Steel T-heads slide in the aluminium slots of a lift truck clamp, and plastic liners keep the metals apart. Two facing liners wrap each head. 2,400 a year.

- Slot: 61 × 29 mm inside with 3 mm corners, 990 mm long, open at both ends, with a 23 mm neck in its roof.
- Head: 50 × 18 mm with 1.5 mm chamfers. The welded arms are true to 0.5 mm.
- Two plugs hold the liners lengthwise. Their heads, 21 mm across and 3.5 mm high, stand on the slot floor's centreline, 365 mm either side of mid-length. The plugs are screwed in through the neck once the liners are in, before the arm, and come out the same way.
- Pressure: estimated at 19 MPa, and 36 MPa at the edges.
- Greased, -10 to 40 °C, fitted at about 20 °C.
- Must slide in from the slot's end and be replaceable.

At 36 MPa on the edges polyethylene would creep, so I choose acetal, which yields at about 65 MPa and slides well on greased steel. The section is constant, so it is an extruded profile, cut to 986 mm and notched.

Each liner is a channel round half the head. It is 4.85 mm thick above and below and 4.35 mm at the side. The head has 0.5 mm of play above and below and 1 mm each side, enough for arms true to 0.5 mm. Along the floor the two liners stand 7 mm apart.

Two notches in the floor web fit round the plug heads. One is round, 21.4 mm across, and locates the liner. The other is 4 mm longer, because acetal moves more than aluminium: (110 − 23) × 10⁻⁶ × 730 mm × 30 K = 1.9 mm, within the 2 mm allowed each way. Turned end for end, the same liner serves the other side of the slot.

The part in CadQuery (millimetres):

```python
"""Liner."""

import cadquery as cq

chamber_w = 61
chamber_h = 29
chamber_r = 3
neck_w = 23
liner_l, liner_gap = 986, 7
liner_fit, slide_play, side_play = 0.15, 0.5, 1  # on each side: room for a welded arm in extruded slots
plug_y = 365
liner_notch_d = 21.4
liner_growth = 2  # one notch locates the liner, the other gives it this much room each way for heat
head_w, head_h, head_chamfer = 50, 18, 1.5


def liner_section():
    """One of the two channels that wrap a T-head, about the head's middle."""
    x, z = chamber_w / 2 - liner_fit, chamber_h / 2 - liner_fit
    xi, zi = head_w / 2 + side_play, head_h / 2 + slide_play
    points = [
        (liner_gap / 2, -z), (x, -z), (x, z), (neck_w / 2, z),
        (neck_w / 2, zi), (xi, zi), (xi, -zi), (liner_gap / 2, -zi),
    ]
    return (
        cq.Sketch()
        .polygon(points + points[:1])
        .vertices(">X")
        .fillet(chamber_r)
        .reset()
        .vertices()
        .filter(lambda v: abs(v.Center().x - xi) < 0.01)
        .fillet(head_chamfer)
        .reset()
    )


liner = cq.Workplane("XZ").placeSketch(liner_section()).extrude(liner_l / 2, both=True)

notch = cq.Workplane("XY").center(0, -plug_y).circle(liner_notch_d / 2).extrude(-chamber_h)
long_notch = (
    cq.Workplane("XY")
    .center(0, plug_y)
    .slot2D(2 * liner_growth + liner_notch_d, liner_notch_d, 90)
    .extrude(-chamber_h)
)

result = liner.cut(notch).cut(long_notch)
```
